Three posts hang from a rover's floor, and their free lower ends need tying together. Seen from below, with the middle post as datum, the other two stand 90 mm to either side and 67.3 mm to the rear; all are 25 mm thick, end level, and have M8 threads in their ends. A balance bar turns ±5.4° on the middle post, up to rubber sleeves of 37 mm on the outer two, and must be kept from dropping off it, its bush flange of 39 mm running just above the tie; the bar pushes the middle post's end fore or aft with up to 3.6 kN, which has to reach the outer two. Stones and dust come from below, and three ties are made a year.

The force lies in the plane of the three post ends, so a flat plate carries it best: 6 mm 6061-T6, laser cut, with three 9 mm holes. No bends or machining are needed.

The plate is 180 mm wide, with rounded ears that widen it to 212 round the outer posts. A window of 110 × 36 mm takes out metal between them and leaves a front band 69 mm deep. As a beam over 180 mm, that band sees 3,600 × 180 / 4 = 162 N m, or 34 MPa. The 35 mm legs beside the window see about the same.

The M8 screws clamp the plate by friction. At 16 kN and a friction of 0.15 each holds 2.4 kN: enough for the outer posts' 1.8 kN, but not for the middle one's 3.6 kN. There the screw can slip by up to 1 mm, from one side of its hole to the other, and then bears on the hole with 3,600 / (8 × 6) = 75 MPa, which the plate stands. Such slip works screws loose, so they go in with thread lock. Round the middle post's screw the plate is unbroken, so the bar's flange has a full face to rest on.

CAD program (FreeCAD, mm):

```python
"""Differential strap, in the rover's axes: -y is forward, and the middle post stands at (0, -264).
The underside lies on z = 0, the posts' ends on z = 6."""

import math
import FreeCAD as App
import Part
from FreeCAD import Vector

CLEAR = {3: 3.4, 4: 4.5, 5: 5.5, 6: 6.6, 8: 9, 10: 11}  # clearance holes
PIVOT_Z = 725
BODY_FRONT = -304
BEAM_X = 460
BEAM_W = 60
CRANK_L = 95
CRANK_T = 12
BALL_L = 38
BAR_Y = -264
BAR_Z = 517
BAR_W = 80
BAR_H = 40
BAR_ARM = 370
STRAP_W = 180
STRAP_T = 6
BUFFER_X = 90
BUFFER_D = 37
ROCKER_SWING = 20
CRANK_BALL = Vector(BEAM_X + BEAM_W / 2 + CRANK_T + BALL_L / 2, 0, PIVOT_Z - CRANK_L)
BAR_BALL = Vector(BAR_ARM, BAR_Y, BAR_Z + BAR_H / 2 + BALL_L / 2)
ROD_SPAN = (CRANK_BALL - BAR_BALL).Length


def bar_angle(rocker):
    """How far the differential bar turns when the left rocker turns so far about x."""
    pivot, post = Vector(0, 0, PIVOT_Z), Vector(0, BAR_Y, 0)
    crank = pivot + App.Rotation(Vector(1, 0, 0), rocker).multVec(CRANK_BALL - pivot)
    low, high = -15, 15
    for _ in range(30):
        angle = (low + high) / 2
        ball = post + App.Rotation(Vector(0, 0, 1), angle).multVec(BAR_BALL - post)
        short = (crank - ball).Length < ROD_SPAN
        low, high = (low, angle) if short else (angle, high)
    return angle


BAR_SWING = round(max(bar_angle(ROCKER_SWING), -bar_angle(-ROCKER_SWING)), 1)
BUFFER_Y = round(BAR_Y + BUFFER_X * math.tan(math.radians(BAR_SWING)) + (BAR_W + BUFFER_D) / 2 / math.cos(math.radians(BAR_SWING)), 1)
POSTS = ((0, BAR_Y), (-BUFFER_X, BUFFER_Y), (BUFFER_X, BUFFER_Y))  # the bar turns on the first, and stops on the others' rubber sleeves

# outline, counter-clockwise from the front edge
side = STRAP_W / 2
r = 10
bend = r * (1 - math.sqrt(0.5))
p1 = Vector(-side + r, BODY_FRONT, 0)
p2 = Vector(side - r, BODY_FRONT, 0)
p3 = Vector(side, BODY_FRONT + r, 0)
p4 = Vector(BUFFER_X, BUFFER_Y - 16, 0)
p5 = Vector(BUFFER_X, BUFFER_Y + 16, 0)
p6 = Vector(-BUFFER_X, BUFFER_Y + 16, 0)
p7 = Vector(-BUFFER_X, BUFFER_Y - 16, 0)
p8 = Vector(-side, BODY_FRONT + r, 0)
outline = Part.Wire([
    Part.LineSegment(p1, p2).toShape(),
    Part.Arc(p2, Vector(side - bend, BODY_FRONT + bend, 0), p3).toShape(),
    Part.LineSegment(p3, p4).toShape(),
    Part.Arc(p4, Vector(BUFFER_X + 16, BUFFER_Y, 0), p5).toShape(),
    Part.LineSegment(p5, p6).toShape(),
    Part.Arc(p6, Vector(-BUFFER_X - 16, BUFFER_Y, 0), p7).toShape(),
    Part.LineSegment(p7, p8).toShape(),
    Part.Arc(p8, Vector(-side + bend, BODY_FRONT + bend, 0), p1).toShape(),
])
strap = Part.Face(outline).extrude(Vector(0, 0, STRAP_T))

window = Part.makeBox(110, 36, STRAP_T, Vector(-55, BUFFER_Y - 20 - 18, 0))
window = window.makeFillet(12, [e for e in window.Edges if e.BoundBox.ZLength > STRAP_T / 2])
strap = strap.cut(window)

for x, y in POSTS:
    strap = strap.cut(Part.makeCylinder(CLEAR[8] / 2, STRAP_T, Vector(x, y, 0)))

result = strap
Part.show(result)
```
